- Seals the lid of a robot's connector box against wet ceramic slurry and dust.
- Datum: middle of the box's top opening, which is 106 × 500 mm with 10 mm corners.
- The flat top of the box reaches 85 mm to the front, 79 mm to the rear (a bend starts there) and 280 mm to each side.
- The lid is flat steel, only 2 mm thick, and covers all of that.
- Twelve M5 screws pass through: 67 mm in front of and behind the datum, at 52.5, 157.5 and 262.5 mm to each side.
- The lid comes off for service.
- 1,500 a year.

The lid is thin and its screws stand 105 mm apart, and 134 mm across its ends, so a firm gasket would bow it up between them. Closed-cell foam seals at a low pressure and takes up no water. It is 3 mm thick and is squeezed to 2, and that 1 mm of squeeze lets it follow the lid's waves.

The outline is 164 × 560 mm. It ends where the box's rear bend begins, since foam on the curve would not be pressed. The window matches the opening and leaves a land 26 to 32 mm wide. Holes of 10.5 mm take a steel ring round each M5 screw and leave at least 6.7 mm of foam outside them.

The rings stop the screws when the foam is at 2 mm. It pushes back with only some 160 N at each screw (about 0.05 MPa on 3,150 mm²), while a tightened M5 pulls with thousands, so in plain 6 mm holes the foam would be crushed under the heads and the lid would bow up between them. Each ring is 10 mm across, 5.3 mm in the bore and 2 mm thick, and the lid comes to rest on it. The box's designer is asked to put twelve of them on its parts list.

The shape is flat and has one thickness, so a steel-rule die cuts outline, window and holes in one stroke.

The part in build123d (millimetres):

```python
"""Lid gasket. X points to the front, and Z up from the gasket's underside; the middle of the box's opening lies at X = -507, Y = 0."""

import math
from dataclasses import dataclass
from build123d import *

CENTRE = (0, 0)
STOCK = 3  # on the machined faces of castings
LEAD_IN = 1
PITCH = {3: 0.5, 4: 0.7, 5: 0.8, 6: 1, 8: 1.25, 10: 1.5, 12: 1.75, 16: 2, 20: 2.5, 24: 3}
G_QUARTER, G_HALF = 13.157, 20.955  # ISO 228 pipe threads
PITCH |= {G_QUARTER: 1.337, G_HALF: 1.814}
TAP_DRILL = {3: 2.5, 4: 3.3, 5: 4.2, 6: 5, 8: 6.8, 10: 8.5, 12: 10.2, 16: 14, 20: 17.5, 24: 21, G_QUARTER: 11.8, G_HALF: 19}
CLEARANCE = {3: 3.4, 4: 4.5, 5: 5.5, 6: 6.6, 8: 9, 10: 11, 12: 13.5, 16: 17.5, 20: 22, 24: 25}
CLINCH = {4: (5.4, 7.9, 2), 5: (6.4, 8.7, 2), 6: (8.7, 11, 4)}  # self-clinching nuts: shank, body, height
HEAD = {3: 5.5, 4: 7, 5: 8.5, 6: 10, 8: 13, 10: 16, 12: 18, 16: 24, 20: 30, 24: 46, G_QUARTER: 18, G_HALF: 26}


def polar(r, angle, centre=CENTRE):
    return (centre[0] + r * math.cos(math.radians(angle)), centre[1] + r * math.sin(math.radians(angle)))


def spot(axis, u, v, level):
    return Vector(*{"x": (level, u, v), "y": (u, level, v), "z": (u, v, level)}[axis[-1]])


def sign(face):
    return -1 if face[0] == "-" else 1


def normal(face):
    return spot(face, 0, 0, sign(face))


def on(face, centre, level, turn=0):
    """The place of a piece whose Z stands on that face."""
    return Plane(spot(face, *centre, level), spot(face, *polar(1, turn), 0), normal(face)).location


def grid(us, vs):
    return [(u, v) for u in us for v in vs]


def rect(u0, u1, v0, v1, r=0):
    return [(u0, v0, r), (u1, v0, r), (u1, v1, r), (u0, v1, r)]


def legs(corners):
    """Each corner with its radius and the unit ways in and out of it."""
    points = [Vector(*c[:2]) for c in corners]
    return [(p, (*c, 0)[2], (p - points[k - 1]).normalized(), (points[(k + 1) % len(points)] - p).normalized()) for k, (p, c) in enumerate(zip(points, corners))]


def inset(corners, by):
    """The outline that runs so far inside this one."""
    hand = math.copysign(1, sum(a[0] * b[1] - a[1] * b[0] for a, b in zip(corners, corners[1:] + corners[:1])))
    inner = []
    for p, r, a, b in legs(corners):
        q = p + Vector(-a.Y - b.Y, a.X + b.X) * (hand * by / (1 + a.dot(b)))
        inner.append((q.X, q.Y, r and max(r - by * math.copysign(1, hand * a.cross(b).Z), 1)))
    return inner


def bends(corners):
    """Start, middle and end of the arc at each corner."""
    arcs = []
    for p, r, a, b in legs(corners):
        half = math.acos(max(-1, min(1, a.dot(b)))) / 2
        arcs.append((p - a * r * math.tan(half), p + (b - a).normalized() * r * (1 / math.cos(half) - 1), p + b * r * math.tan(half)) if r else (p, p, p))
    return arcs


def sketch(corners, place):
    arcs, lines = [[place(p.X, p.Y) for p in arc] for arc in bends(corners)], []
    for arc, following in zip(arcs, arcs[1:] + arcs[:1]):
        if (arc[2] - arc[0]).length > 1e-6:
            lines.append(Edge.make_three_point_arc(*arc))
        if (following[0] - arc[2]).length > 1e-6:
            lines.append(Edge.make_line(arc[2], following[0]))
    return Face(Wire(lines))


def outline(axis, corners, level):
    return sketch(corners, lambda u, v: spot(axis, u, v, level))


CUT = Mode.SUBTRACT
ASIDE = Mode.PRIVATE


def merge(solid, mode, blend):
    if mode != ASIDE:
        add(solid, mode=mode)
    if blend:
        fillet(edges(Select.NEW), blend)
    return solid


def pad(axis, corners, start, end, edge=(0, 0), draft=0, blend=0, mode=Mode.ADD):
    """An extrusion that narrows by its draft from start to end, with the edges at each end rounded (chamfered, if negative) and a blend where it meets the part."""
    if draft:
        tip = inset(corners, abs(end - start) * math.tan(math.radians(draft)))
        solid = loft([outline(axis, corners, start), outline(axis, tip, end)], ruled=True, mode=ASIDE).solid()
    else:
        solid = extrude(outline(axis, corners, start), end - start, dir=normal(axis[-1]), mode=ASIDE).solid()
    for level, radius in zip((start, end), edge):
        if radius:
            rim = [e for e in solid.edges() if abs(e.center().dot(normal(axis[-1])) - level) < 1e-4]
            solid = solid.fillet(radius, rim) if radius > 0 else solid.chamfer(-radius, None, rim)
    return merge(solid, mode, blend)


def turned(axis, profile, centre=CENTRE, blend=0, mode=Mode.ADD):
    """A revolve of corners (radius, level) about the axis through centre."""
    half = sketch(profile, lambda r, level: spot(axis, centre[0], centre[1] - r, level))
    return merge(revolve(half, Axis(spot(axis, *centre, 0), normal(axis[-1])), mode=ASIDE).solid(), mode, blend)


def rod(d, start, end, bore=0):
    return [(bore / 2, start), (d / 2, start), (d / 2, end), (bore / 2, end)]


@dataclass
class Holes:
    """Holes that enter a face at a level: "drill", "flat" (a counterbore or spot face), "tap" or "ream"."""
    face: str
    level: float
    spots: list
    d: float
    depth: float
    kind: str = "drill"

    @property
    def pilot(self):
        """The drill's diameter and its depth to the shoulder."""
        if self.kind == "tap":
            return TAP_DRILL[self.d], self.depth + 2 * PITCH[self.d]
        return (self.d - (0.2 if self.d <= 13 else 0.5), self.depth + 0.5) if self.kind == "ream" else (self.d, self.depth)

    def tools(self):
        d, deep = self.pilot
        profile = [(0, -1), (self.d / 2, -1), (self.d / 2, self.depth)] + ([(d / 2, self.depth), (d / 2, deep)] if d < self.d else [])
        profile.append((0, deep if self.kind == "flat" else deep + 0.3 * d))
        hole = turned(self.face, [(r, self.level - sign(self.face) * h) for r, h in profile], mode=ASIDE)
        return [hole.moved(Pos(spot(self.face, *s, 0))) for s in self.spots]

    def threads(self):
        return [{"male": False, "d": self.d, "pitch": PITCH[self.d], "from": list(spot(self.face, *s, self.level)),
                 "to": list(spot(self.face, *s, self.level - sign(self.face) * self.depth))} for s in self.spots]


@dataclass
class Seat:
    """A bore from its mouth down to a floor, with a lead-in; without a mouth, a round machined face. Inside core the casting is open."""
    face: str
    centre: tuple
    d: float
    floor: float
    mouth: float = None
    core: float = 0
    lead_in: bool = True

    def tools(self):
        r, s = self.d / 2, sign(self.face)
        if self.mouth is None:
            profile = rod(self.d, self.floor, self.floor + s * (STOCK + 1), self.core)
        elif not self.lead_in:
            profile = rod(self.d, self.floor, self.mouth + s)
        else:
            profile = [(0, self.floor), (r, self.floor), (r, self.mouth - s * LEAD_IN), (r + 2 * LEAD_IN, self.mouth + s * LEAD_IN), (0, self.mouth + s * LEAD_IN)]
        return [turned(self.face, profile, self.centre, mode=ASIDE)]


@dataclass
class Flat:
    """A machined face: a band of that width along the corners, and so many laps further in."""
    face: str
    corners: list
    level: float
    width: float = 50
    laps: int = 1

    def tools(self):
        return [pad(self.face, inset(self.corners, -self.width / 2), self.level, self.level + sign(self.face) * (STOCK + 1), mode=ASIDE)]


@dataclass
class BackFaces:
    """Screw seats behind a flange, cut from its rim by a disc cutter that stops at the spots; with a lap, it enters through a bore and goes round a circle of that radius."""
    face: str
    level: float
    spots: list
    d: float
    width: float
    lap: float = 0

    def tools(self):
        return [turned(self.face, rod(self.d + 2 * self.lap, self.level, self.level - sign(self.face) * self.width), s, mode=ASIDE) for s in self.spots]


@dataclass
class RingLeads:
    """Cones in the mouths of holes of diameter d, over which an O-ring slides in (ISO 3601-2)."""
    face: str
    level: float
    spots: list
    d: float
    length: float = 1.5
    angle: float = 20

    def radius(self, depth):
        return self.d / 2 + (self.length - depth) * math.tan(math.radians(self.angle))

    def tools(self):
        ends = (-1, self.length + 1)
        profile = [(0, ends[0]), *[(self.radius(h), h) for h in ends], (0, ends[1])]
        return [turned(self.face, [(r, self.level - sign(self.face) * h) for r, h in profile], s, mode=ASIDE) for s in self.spots]


def machine(*cuts):
    """Faces and seats first, then the holes."""
    for kind in (Flat, Seat, BackFaces, Holes, RingLeads):
        if tools := [tool for cut in cuts if isinstance(cut, kind) for tool in cut.tools()]:
            add(tools, mode=CUT)


@dataclass
class Screws:
    """A set of screws whose heads look along face and bear at seat; their thread begins at joint. sink: the depth of the counterbores."""
    face: str
    seat: float
    joint: float
    spots: list
    d: float
    length: float
    sink: float = 0
    kind: str = "ISO4762"

    @property
    def sunk(self):
        return [Holes(self.face, self.seat + sign(self.face) * self.sink, self.spots, math.ceil(HEAD[self.d] + 1.5), self.sink, "flat")] if self.sink else []

    def holes(self, start, end):
        return Holes(self.face, start, self.spots, CLEARANCE[self.d], abs(end - start) + 0.5)

    @property
    def through(self):
        return self.sunk + [self.holes(self.seat, self.joint)]

    @property
    def tapped(self):
        return Holes(self.face, self.joint, self.spots, self.d, math.ceil(self.length - abs(self.seat - self.joint) + 2 * PITCH[self.d]), "tap")

    @property
    def places(self):
        return [on(self.face, s, self.seat) for s in self.spots]

    def clinched(self, t):
        """The holes for their clinch nuts, in sheet of that thickness."""
        return Holes(self.face, self.joint, self.spots, CLINCH[self.d][0], t + 0.5)


def make_plate(corners, t, *holes, windows=(), edge=0):
    with BuildPart() as plate:
        pad("z", corners, 0, t, edge=(-edge, -edge))
        for window in windows:
            pad("z", window, -1, t + 1, mode=CUT)
        machine(*holes)
    return plate.part


BOX_FRONT = -422
BOX_REAR = -592
BOX_HALF = 280
BOX_HIGH = 202
BOX_T = 3
LID_T, FOAM, FOAM_SET = 2, 3, 2
BOX_ROW = [105 * (k - 2.5) for k in range(6)]  # of the screws along it
LID_SCREWS = Screws("+z", BOX_HIGH + FOAM_SET + LID_T, BOX_HIGH, grid((BOX_FRONT - 18, BOX_REAR + 18), BOX_ROW), 5, 12)
TOP_WINDOW = rect(BOX_REAR + 32, BOX_FRONT - 32, -250, 250, 10)
LID_GASKET = rect(BOX_REAR + 2 * BOX_T, BOX_FRONT, -BOX_HALF, BOX_HALF, 2 * BOX_T)
STOP_RING = (10, 5.3, FOAM_SET)  # of steel, round each screw: outside, bore, thickness. The lid comes to rest on them
LID_GASKET_HOLES = Holes("+z", FOAM, LID_SCREWS.spots, STOP_RING[0] + 0.5, FOAM)

result = make_plate(LID_GASKET, FOAM, LID_GASKET_HOLES, windows=[TOP_WINDOW])
```
